- Carries the small electric units inside a cart's column, all facing the rear door. They are changed from there; nobody can reach behind the part.
- It stands between two steel ribs whose inner faces are 176 mm apart. M5 screws come through the ribs at heights 0 (datum) and 485 mm.
- The units' mounting face lies 12.5 mm forward of those screws.
- M4 points, as distance from the centre line and height: ±70 at 40, 302 and 410; ±40 at 87 and 153.
- M3 points for a circuit board: ±55 at 175 and 245.
- Load: 2.1 kg of units, with van shocks of 5 g.
- Room: 50 mm below the datum to 530 above; 34 mm forward of the M5 screws, of which cables and the ends of two switches take the foremost 12.
- 100 a year.

Every screw has to be driven from one side, so the tray needs captive threads. I use 2.5 mm galvanised sheet with 18 round holes for self-clinching nuts: 5.4 mm for M4, 4.2 mm for M3 and 6.4 mm for M5. The nuts sit on the far face, and the units' screws pull them into the sheet.

Two folds make a channel 523 mm high. Its 24 mm flanges lie along the ribs, take the four M5 nuts and stiffen the sheet over its height. Outside it measures 175.8 mm, which leaves 0.1 mm to each rib, so the screws close the gap without bending the flanges. But folding can miss a width by 0.3 mm, and a tray folded to 175.8 mm ±0.3 could reach 176.1 mm and wouldn't go in. So the drawing gives 175.8 mm +0/−0.6, and the folder aims at 175.5 mm. The narrowest tray then leaves 0.4 mm a side, which the sheet still takes up by springing. The bends are 2.5 mm inside.

The tray itself weighs 2.2 kg. At 5 g it and the units pull with (2.1 + 2.2) × 9.81 × 5 = 211 N, or 53 N a rib screw. The blank is laser-cut and folded, and the nut holes are drilled in a jig afterwards.

The part in FreeCAD (millimetres):

```python
"""Tray. Z is up and X points to the rear door; the datum is at z = 390, and the M5 screws are at x = 145."""

import FreeCAD as App
import Part
from FreeCAD import Vector

X, Y, Z = Vector(1, 0, 0), Vector(0, 1, 0), Vector(0, 0, 1)
SIDES = (-1, 1)
CLINCH = {3: (4.2, 6.3, 1.5), 4: (5.4, 7.9, 2), 5: (6.4, 8.7, 2)}  # self-clinching nuts: shank, body, height
SPINE_HALF = 88
TRAY_X, TRAY_FOOT, TRAY_TOP, TRAY_THICK, TRAY_FLANGE, TRAY_BOLTS = 130, 372, 895, 2.5, 24, (390, 875)
SAFETY_BOARD = (120, 80)
SAFETY_BOARD_Z = 600
UNITS = {"Lift drive": (130, 55, 48), "Contactor": (56, 45, 48), "Display computer": (130, 110, 36), "Battery": (130, 76, 26)}
TRAY_UNITS = [("Lift drive", 0, 430, 0), ("Contactor", -40, 510, 90), ("Contactor", 40, 510, 90), ("Battery", 0, 692, 0), ("Display computer", 0, 800, 0)]
EAR = 10


def hole(at, along, d, depth):
    """A drilled hole."""
    return Part.makeCylinder(d / 2, depth + 0.5, at - along * 0.5, along)


def unit_frame(u, v, turn):
    return App.Placement(Vector(TRAY_FACE, u, v), App.Rotation(X, turn))


def ear_points(units):
    return [unit_frame(*place).multVec(Y * (side * (UNITS[name][0] + EAR) / 2)) for name, *place in units for side in SIDES]


TRAY_BOLT_X = TRAY_X + TRAY_FLANGE - 9
TRAY_FACE = TRAY_X + TRAY_THICK
TRAY_HALF = SPINE_HALF - 0.1  # the widest that may be folded: the drawing gives 175.8 +0/-0.6 over the flanges


def safety_board_screws():
    return [Vector(TRAY_FACE, u * (SAFETY_BOARD[0] / 2 - 5), v * (SAFETY_BOARD[1] / 2 - 5)) for u in SIDES for v in SIDES]


def tray_nuts():
    """Where a screw enters the sheet, its way and its size; a self-clinching nut sits on the far face."""
    units = [(p, X * -1, 4) for p in ear_points(TRAY_UNITS)]
    board = [(p + Z * SAFETY_BOARD_Z, X * -1, 3) for p in safety_board_screws()]
    return units + board + [(Vector(TRAY_BOLT_X, side * TRAY_HALF, z), Y * -side, 5) for side in SIDES for z in TRAY_BOLTS]


def tray_holes():
    return [hole(p, along, CLINCH[size][0], TRAY_THICK + 0.5) for p, along, size in tray_nuts()]


def tray_block(inset):
    """A block as high as the tray, inset from its outside, with the two bends rounded."""
    x, half = TRAY_X + inset, TRAY_HALF - inset
    block = Part.makeBox(TRAY_FLANGE, 2 * half, TRAY_TOP - TRAY_FOOT, Vector(x, -half, TRAY_FOOT))
    bends = [e for e in block.Edges if abs(e.CenterOfMass.x - x) < 0.01 and abs(e.CenterOfMass.y) > half - 0.01]
    return block.makeFillet(2 * TRAY_THICK - inset, bends)


tray = tray_block(0).cut(tray_block(TRAY_THICK))
tray = tray.cut(tray_holes())

result = tray
Part.show(result)
```
